This lower housing carries the works of a 12 kg outdoor robotic mower and keeps them dry under water jets; 30,000 are needed a year. Measured in mm from the ground under the rear axle, each side takes a drive unit 142 from the middle and 110 up (body 42 across, 115 deep, four screws on a 54 square, O-ring of 48 bore), which brings 9 Nm and a 118 N wheel load 38 further out, while 160 ahead a cutting unit passes a 108 opening, closed by a bellows at height 116, and slides 40 on two 8 mm rods at ±77, 136 ahead. A cover closes the housing at height 170, a caster beam is screwed under the nose at 124, a 98 x 41 x 72 battery enters from below 84 behind the axle, and a 200 x 106 circuit board lies over the axle at 146. A hatch with an O-ring, on six screws, closes the battery's opening, and on each side of the nose a lift switch's lead enters through a sealing grommet in an 11 mm hole. A cam that sets the cutting height turns on a pivot 88 ahead; a bridge that holds the rods' tops stands on two feet at ±76, 100 ahead. Four screws hold the tail cover 146 behind the axle, and two sensor boards for the bumper lie on the nose's floor.

One tight tray must hold many seats in true position, so it is a single injection moulding. PP-GF30 is stiff enough and takes up hardly any water. The walls are 4 mm, with 1° of draft.

The floor lies at 85. Under the drive units it drops to 74, because their 42 mm bodies reach down to 89, level with the inner face of the higher floor. Drive torque loads each of the four mount screws with 9 / (4 × 0.038) = 59 N, so their bosses grow out of the side wall round the opening. Slides form these seats.

The cutter's opening rises as a well to 116, which puts the bellows joint 31 above the underside. The battery has its own pocket, open below. The rim has a seal groove 2 deep; the seventeen cover screws stand on ears outside it, so no screw hole leads into the dry room. Low ribs stiffen the floor between the seats.

The model, in build123d:

```python
"""Tub."""

import math
from functools import cache
from build123d import *

AXLE_Z = 110
SIDES = (1, -1)
BIG_PILOT = 3.2
BIG_BOSS = 8.5
SMALL_PILOT = 2.4
SMALL_BOSS = 6.5
DRAFT = 1
ROOT = 1.5  # radius of the inside corners between walls
DOWEL_D = 5
MOUNT_X = 142
MOUNT_SPAN = 54
MOUNT_BORE = 48
BUSH_FLANGE = 2
LIFT_ENTRY, ENTRY_D = (107.5, -303, 140), 11  # where the lift switch's lead enters the tub; the plug, 9 across its corners, passes the hole
CHASSIS_WALL = 4
FLOOR_Z = 85
SUMP_Z = 74
NOSE_FLOOR_Z = 124
RIM_Z = 170
TUB_PLAN = [(130, 125), (130, -250), (108, -285), (108, -352)]
TUB_FLOOR = [(-400, NOSE_FLOOR_Z), (-264, NOSE_FLOOR_Z), (-250, FLOOR_Z), (-40, FLOOR_Z), (-35, SUMP_Z), (35, SUMP_Z), (40, FLOOR_Z), (200, FLOOR_Z)]
TUB_CORNER, FLANGE_W, SEAL_OFFSET, SEAL_DEPTH = 18, 8, 2.5, 2
TUB_ROOT, TUB_BEND = CHASSIS_WALL / 2, 3  # inside radii where its walls meet, and at the steps of its floor
COVER_SCREWS = [(141, 100), (141, 45), (141, -45), (141, -135), (141, -225), (119, -305), (55, -363), (86, 136)]
COVER_DOWEL = (141, -90)
BEAM_SCREWS = [(70, -335), (80, -284)]
TAIL_SCREWS, TAIL_SEAT_Y = [(40, 159), (70, 93)], 146
BATTERY, BAY_Y, BATTERY_PLAY = (98, 41, 72), 84, 0.75
HATCH_X = 65
HATCH_Y = 34.5
HATCH_SCREWS = [(HATCH_X, BAY_Y), (HATCH_X / 2, BAY_Y - HATCH_Y), (HATCH_X / 2, BAY_Y + HATCH_Y)]
MUD_Y, MUD_X = -121, 168  # walls ahead of the wheels
SADDLES, SADDLE_Z, NOTCHES = (-205, -160, -110), 153, [(110, 4.8), (119, 4.2)]  # wall ribs that hold the leads: x and width of each notch
BUMP_MAGNET = (35, -335)
BUMP_OFFSET = 1.5
DISC_Y = -160
CUT_TRAVEL = 30
WELL_R, WELL_TOP, CLAMP_R, CLAMP_GAP = 54, 116, 66, 2
GUIDE_X = 77
GUIDE_Y = -136
GUIDE_Z = 94
SLEEVE_Z = (138, 214)  # foot and top of the cutting unit's sleeve on its left rod, at the highest setting
CAM_Y = -88
CAM_Z = 123
DETENT_R = 22
BALL_D = 6
DETENT_Z = 106
BRIDGE_LEG = (76, -100)
LEG_Z = 104
MAIN_Z = 146
MAIN_HOLES = [(x, y) for x in (-94, 0, 94) for y in (-47, 47) if (x, y) != (0, -47)]
HALL_BOARD = (38, 18)
HALL_HOLES = [(-15, 0), (15, 0)]
HALL_SENSOR = (0, -5.5)
BUMP_BOARDS = [Pos(s * BUMP_MAGNET[0], BUMP_MAGNET[1] - BUMP_OFFSET - HALL_SENSOR[1], NOSE_FLOOR_Z + CHASSIS_WALL) for s in SIDES]
MAIN_PLUGS = {
    "battery": (22, 46), "left wheel": (56, 46), "right wheel": (-56, 46), "blade": (44, -46), "charger": (93, 3), "rain": (-26, 46), "switch": (-13, 46),
    "bump left": (93, -16), "lift left": (93, -30), "bump right": (-93, -16), "lift right": (-93, -30),
    "stop left": (93, 24), "stop right": (-93, 24), "vision": (-44, -46), "panel": (-62, -46),
}


def tan(degrees):
    return math.tan(math.radians(degrees))


def polar(r, degrees):
    return r * math.cos(math.radians(degrees)), r * math.sin(math.radians(degrees))


def across(profile, reach=300):
    """A side profile (y, z), drawn right across the mower."""
    return Solid.extrude(Plane.YZ.offset(-reach) * profile, (2 * reach, 0, 0))


CUT = Mode.SUBTRACT


def both(points):
    """The points on the left side and their mirror images."""
    return [(s * p[0], *p[1:]) for p in points for s in SIDES]


def cone(d, z0, z1, draft=0.6):
    return Solid.make_cone(d / 2, d / 2 - abs(z1 - z0) * tan(draft), abs(z1 - z0), Plane((0, 0, z0), x_dir=(1, 0, 0), z_dir=(0, 0, z1 - z0)))


def pin(d, z0, z1):
    return Solid.make_cylinder(d / 2, abs(z1 - z0), Plane((0, 0, min(z0, z1))))


def pilot(d, z0, z1):
    """A screw's pilot hole, with a lead-in at its mouth z0."""
    way = math.copysign(1, z1 - z0)
    return turned([(0, z0 - way), (d / 2 + 0.5, z0 - way), (d / 2 + 0.5, z0), (d / 2, z0 + way * 0.5), (d / 2 - abs(z1 - z0) * tan(0.5), z1), (0, z1)])


def drafted(face, z0, z1, draft=DRAFT):
    """A plan, extruded from z0 to z1 with draft."""
    solid = Solid.extrude_taper(face if face.normal_at().Z > 0 else -face, (0, 0, abs(z1 - z0)), draft)
    return Pos(0, 0, z0) * (solid if solid.center().Z * (z1 - z0) > 0 else solid.mirror(Plane.XY))


def plan(points, r=0.0):
    face = Face(Wire.make_polygon([Vector(*p) for p in points]))
    return face.fillet_2d(r, face.vertices()) if r else face


def oblong(w, l, r):
    return plan([(-w / 2, -l / 2), (w / 2, -l / 2), (w / 2, l / 2), (-w / 2, l / 2)], r)


def pad(w, l, r, z0, z1, draft=DRAFT):
    return drafted(oblong(w, l, r), z0, z1, draft)


def rib(a, b, z0, z1, t=2.2):
    """A rib from a to b in plan."""
    return Pos((a[0] + b[0]) / 2, (a[1] + b[1]) / 2) * Rot(0, 0, math.degrees(math.atan2(b[1] - a[1], b[0] - a[0]))) * pad(math.dist(a, b), t, 0, z0, z1, 0.6)


def turned(profile):
    """A profile (r, z), revolved about z."""
    return Solid.revolve(Plane.XZ * plan(profile), 360, Axis.Z)


def round_corners(sketch, r, *corners):
    """Rounds the named corners of the sketch in hand."""
    for corner in corners:
        fillet(sketch.vertices().sort_by_distance(corner)[0], r)


def face_at(shape, point):
    """The face of a shape on which a point lies."""
    return min(shape.faces(), key=lambda face: face.distance_to(point))


def eased(solid, r, end=0):
    """A solid with the edges of its lowest (0) or highest (-1) face rounded."""
    return solid.solid().fillet(r, solid.faces().sort_by(Axis.Z)[end].edges())


def whole(half):
    return [*half, *((-x, y) for x, y in half[::-1])]


def grown(face, by):
    return Face(face.outer_wire().offset_2d(by, kind=Kind.INTERSECTION)) if by else face


def place(solid, spots, mode=Mode.ADD):
    """Adds a feature to the part in hand, or cuts it, at each spot."""
    with Locations(*spots):
        add(solid, mode=mode)


def boss(spots, z0, z1, size, floor=None):
    """Screw bosses from z0 to z1, cored from their tips to the floor."""
    outer, inner = {"big": (BIG_BOSS, BIG_PILOT), "small": (SMALL_BOSS, SMALL_PILOT)}[size]
    place(cone(outer + 2 * abs(z1 - z0) * tan(0.6), z0 - math.copysign(0.5, z1 - z0), z1), spots)
    place(pilot(inner, z1, z0 if floor is None else floor), spots, CUT)


def post(spots, under, top, d, hole, depth):
    """Tall posts on a floor whose underside is at `under`: cored from below, with a blind hole in the top."""
    foot = d + 2 * (top - under) * tan(1.5)
    place(cone(foot, under + 0.5, top, 1.5), spots)
    place(cone(foot - 4.6, under - 1, top - depth - 2.5, 1.5), spots, CUT)
    place(pilot(hole, top, top - depth), spots, CUT)


def dowel(z0, z1):
    """A locating pin with a chamfered tip, on a face at z0."""
    return turned([(0, z0 - 0.5), (DOWEL_D / 2, z0 - 0.5), (DOWEL_D / 2, z1 - 1), (DOWEL_D / 2 - 0.8, z1), (0, z1)])


def side_plane(s, x=0.0):
    """On the axle, looking out of the left (1) or right (-1) side; its x points to the tail."""
    return Plane((s * x, 0, AXLE_Z), x_dir=(0, 1, 0), z_dir=(s, 0, 0))


REAR = Plane((0, 0, 0), x_dir=(-1, 0, 0), z_dir=(0, 1, 0))  # looking out of the tail; its y is up
COVER_HOLES = [*both(COVER_SCREWS), (0, COVER_SCREWS[-1][1])]  # one more in the middle of the rear rim
MOUNT_HOLES = [(a * MOUNT_SPAN / 2, b * MOUNT_SPAN / 2) for a in SIDES for b in SIDES]
CLAMP_HOLES = [polar(CLAMP_R, a) for a in (50, 130, 210, 270, 330)]


def hall_holes(spot):
    return [tuple((spot * Pos(*h)).position)[:2] for h in HALL_HOLES]


def tub_plan(by=0.0):
    return grown(plan(whole(TUB_PLAN), TUB_CORNER), by)


def tub_body(depth=0.0, top=RIM_Z):
    """The tub, up to depth behind its outside."""
    floor = [(y + depth * (1 if y < -30 else -1) * 0.7, z + depth) for y, z in TUB_FLOOR]
    with BuildSketch(mode=Mode.PRIVATE) as side:
        Polygon(*floor, (floor[-1][0], top + 5), (floor[0][0], top + 5), align=None)
        round_corners(side, TUB_BEND + depth, *(floor[k] for k in (1, 3, 6)))
        round_corners(side, TUB_BEND + CHASSIS_WALL - depth, *(floor[k] for k in (2, 4, 5)))
    return drafted(tub_plan((top - RIM_Z) * tan(DRAFT) - depth), top, SUMP_Z - 5) & across(side.face())


def tub_room():
    """The inside of the tub, rounded where floor and wall meet."""
    room = tub_body(CHASSIS_WALL, RIM_Z + 1).solid()
    walls = [f for f in room.faces() if abs(f.normal_at().Z) < 0.1]
    rims = [e for f in walls for e in f.edges()]
    return room.fillet(TUB_ROOT, [e for e in rims if rims.count(e) == 1 and e.center().Z < RIM_Z])


def flange(z0, z1):
    """The rim of tub and cover, with an ear for each screw and dowel."""
    return drafted(tub_plan(FLANGE_W), z0, z1).fuse(*(Pos(*p) * cone(12, z0, z1, DRAFT) for p in [*COVER_HOLES, *both([COVER_DOWEL])]))


def bay(more=0.0):
    room = pad(BATTERY[0] + 5 + 2 * more, BATTERY[1] + 5 + 2 * more, 3 + more, FLOOR_Z + (1 if more else -1), FLOOR_Z + BATTERY[2] + 4 + more)
    return Pos(0, BAY_Y) * eased(room, ROOT + more, -1)


def motor_opening(s):
    return side_plane(s) * turned([(0, 120), (MOUNT_BORE / 2, 120), (MOUNT_BORE / 2 + 0.25, MOUNT_X - 1.55), (MOUNT_BORE / 2 + 2.7, MOUNT_X - 1.55), (MOUNT_BORE / 2 + 2.75, MOUNT_X + 1), (0, MOUNT_X + 1)])


def mud_wall(s):
    """Ahead of a wheel; its root flares into the tub's side."""
    sections = []
    for z in (RIM_Z, FLOOR_Z + 1):
        side, half = TUB_PLAN[0][0] - (RIM_Z - z) * tan(DRAFT) - 0.1, (CHASSIS_WALL + 0.5) / 2 - (RIM_Z - z) * tan(0.6)
        outline = [(side - 2, half + TUB_ROOT + 1), (side, half + TUB_ROOT + 1), (side, half), (MUD_X - (RIM_Z - z) * tan(0.6), half)]
        with BuildSketch(mode=Mode.PRIVATE) as section:
            Polygon(*outline, *((x, -y) for x, y in outline[::-1]), align=None)
            round_corners(section, TUB_ROOT, (side, half), (side, -half))
        sections.append(Pos(0, MUD_Y, z) * Rot(0, 0, 90 - s * 90) * section.face().outer_wire())
    return Solid.make_loft(sections, ruled=True)


def lift_entry(s):
    x, y, z = LIFT_ENTRY
    return Plane((s * x, y, z), z_dir=(s, 0, 0)) * pin(ENTRY_D, -CHASSIS_WALL - 1, 100)


@cache
def make_tub():
    floor, nose, wall_x = FLOOR_Z + CHASSIS_WALL, NOSE_FLOOR_Z + CHASSIS_WALL, TUB_PLAN[0][0] - CHASSIS_WALL
    with BuildPart() as part:
        add(tub_body())
        add(flange(RIM_Z, RIM_Z - 4.5))
        fillet(face_at(part.part, (0, TUB_PLAN[0][1] + FLANGE_W / 2, RIM_Z - 4.5)).inner_wires()[0].edges(), TUB_ROOT)
        add(tub_room(), mode=CUT)
        # The well of the cutting unit, the battery bay and the seats of the wheel motors, each rounded at its root
        place(turned([(0, FLOOR_Z + 1), (WELL_R + 3.8, FLOOR_Z + 1), (WELL_R + 3.3, WELL_TOP), (0, WELL_TOP)]), [(0, DISC_Y)])
        add(bay(CHASSIS_WALL))
        add([side_plane(s) * cone(MOUNT_BORE + 9.4, wall_x, MOUNT_X) for s in SIDES])
        for spot in ((GUIDE_X, DISC_Y, floor), (GUIDE_X, BAY_Y, floor), *both([(TUB_PLAN[0][0], DISC_Y, AXLE_Z)])):
            fillet(face_at(part.part, spot).inner_wires()[0].edges(), TUB_ROOT)
        place(cone(BIG_BOSS, RIM_Z - 3, RIM_Z - 13), COVER_HOLES)
        place(pilot(BIG_PILOT, RIM_Z, RIM_Z - 14), COVER_HOLES, CUT)
        place(dowel(RIM_Z, RIM_Z + CHASSIS_WALL + 1), both([COVER_DOWEL]))
        # Floor ribs
        for x, y0, y1 in both([(104, -246, -44), (104, 44, 120), (30, -246, -208), (62, -246, -170)]):
            add(rib((x, y0), (x, y1), floor - 0.5, floor + 9))
        for y, x0 in ((-205, 34), (-160, 56), (-62, 30)):
            add([rib((s * x0, y), (s * (wall_x - 0.5), y), floor - 0.5, floor + 8) for s in SIDES])
        for s in SIDES:
            add(mud_wall(s))
            add([rib((s * (wall_x + 1), y), (s * (x - 3), y), RIM_Z - 3, FLOOR_Z + 5, 3.2) for x, y in COVER_SCREWS[:5]])
        add(drafted(tub_plan(SEAL_OFFSET + 1.8), RIM_Z + 1, RIM_Z - SEAL_DEPTH) - drafted(tub_plan(SEAL_OFFSET - 1.8), RIM_Z - SEAL_DEPTH - 1, RIM_Z + 2), mode=CUT)
        for s in SIDES:  # saddles for the leads
            for y in SADDLES:
                add(rib((s * 103.5, y), (s * (wall_x + 1.5), y), floor - 0.6, SADDLE_Z + 11, 3.4))
                add([Pos(s * x, y) * pad(width + 0.4, 8, 0, SADDLE_Z + 12, SADDLE_Z) for x, width in NOTCHES], mode=CUT)
        # Bosses and openings of the wheel motors
        for s in SIDES:
            boss([side_plane(s) * Pos(*p) for p in MOUNT_HOLES], wall_x + 1, MOUNT_X, "big", wall_x + 2)
            add(motor_opening(s), mode=CUT)
        boss([REAR * Pos(*p) for p in both(TAIL_SCREWS)], TUB_PLAN[0][1] - 2, TAIL_SEAT_Y, "big", TUB_PLAN[0][1] + 0.5)
        # Bore of the well, guide rod seats, bridge feet, cam pivot and detent
        place(cone(2 * WELL_R + 1, FLOOR_Z - 1, WELL_TOP + 1, DRAFT), [(0, DISC_Y)], CUT)
        post([(x, DISC_Y + y) for x, y in CLAMP_HOLES], FLOOR_Z, WELL_TOP + CLAMP_GAP, BIG_BOSS, BIG_PILOT, 13)
        place(cone(14.5, floor - 0.5, SLEEVE_Z[0] - BUSH_FLANGE - CUT_TRAVEL - 0.5), both([(GUIDE_X, GUIDE_Y)]))
        place(pilot(7.4, GUIDE_Z + 1, floor), both([(GUIDE_X, GUIDE_Y)]), CUT)
        place(pin(7.94, GUIDE_Z, WELL_TOP), both([(GUIDE_X, GUIDE_Y)]), CUT)
        boss(both([BRIDGE_LEG]), floor, LEG_Z, "big")
        place(turned([(0, FLOOR_Z + 1), (8.8, FLOOR_Z + 1), (8.2, CAM_Z), (5.8, CAM_Z), (5.7, CAM_Z + 7), (5, CAM_Z + 8), (0, CAM_Z + 8)]), [(0, CAM_Y)])
        place(turned([(0, FLOOR_Z - 1), (6, FLOOR_Z - 1), (5.4, CAM_Z - 3), (3.3, CAM_Z - 3), (3.2, CAM_Z + 5.5), (0, CAM_Z + 5.5)]), [(0, CAM_Y)], CUT)
        post([(0, CAM_Y + DETENT_R)], FLOOR_Z, CAM_Z - 0.4, 11, BALL_D + 0.4, CAM_Z - 0.4 - DETENT_Z)
        # Battery bay, open to the underside
        add(bay(), mode=CUT)
        bay_top, grip = FLOOR_Z + BATTERY[2] + 4.5, [b / 2 + BATTERY_PLAY for b in BATTERY[:2]]
        add([rib((x, BAY_Y + s * grip[1]), (x, BAY_Y + s * (grip[1] + 3)), bay_top, FLOOR_Z + 25, 3) for x in (-30, 0, 30) for s in SIDES])
        add([rib((s * grip[0], BAY_Y), (s * (grip[0] + 3), BAY_Y), bay_top, FLOOR_Z + 25, 3) for s in SIDES])
        place(pin(20, FLOOR_Z + BATTERY[2], FLOOR_Z + BATTERY[2] + 9), [(MAIN_PLUGS["battery"][0], BAY_Y)], CUT)
        place(cone(BIG_BOSS + 0.4, floor - 0.5, FLOOR_Z + 15), both(HATCH_SCREWS))
        place(pilot(BIG_PILOT, FLOOR_Z, FLOOR_Z + 12.5), both(HATCH_SCREWS), CUT)
        # Seats of the caster beam and the boards
        place(cone(BIG_BOSS + 0.4, nose - 0.5, NOSE_FLOOR_Z + 15), both(BEAM_SCREWS))
        place(pilot(BIG_PILOT, NOSE_FLOOR_Z, NOSE_FLOOR_Z + 12.5), both(BEAM_SCREWS), CUT)
        post(MAIN_HOLES, FLOOR_Z, MAIN_Z, 7.5, SMALL_PILOT, 9)
        for spot in BUMP_BOARDS:
            add(spot * pad(HALL_BOARD[0] + 4, HALL_BOARD[1] + 4, 3, 0.5, -1.8), mode=CUT)
            place(cone(SMALL_BOSS, NOSE_FLOOR_Z + 0.5, nose - 10.2), hall_holes(spot))
            boss(hall_holes(spot), nose - 1.8, nose, "small", nose - 8.5)
        add([lift_entry(s) for s in SIDES], mode=CUT)
    return part.part


result = make_tub()
```
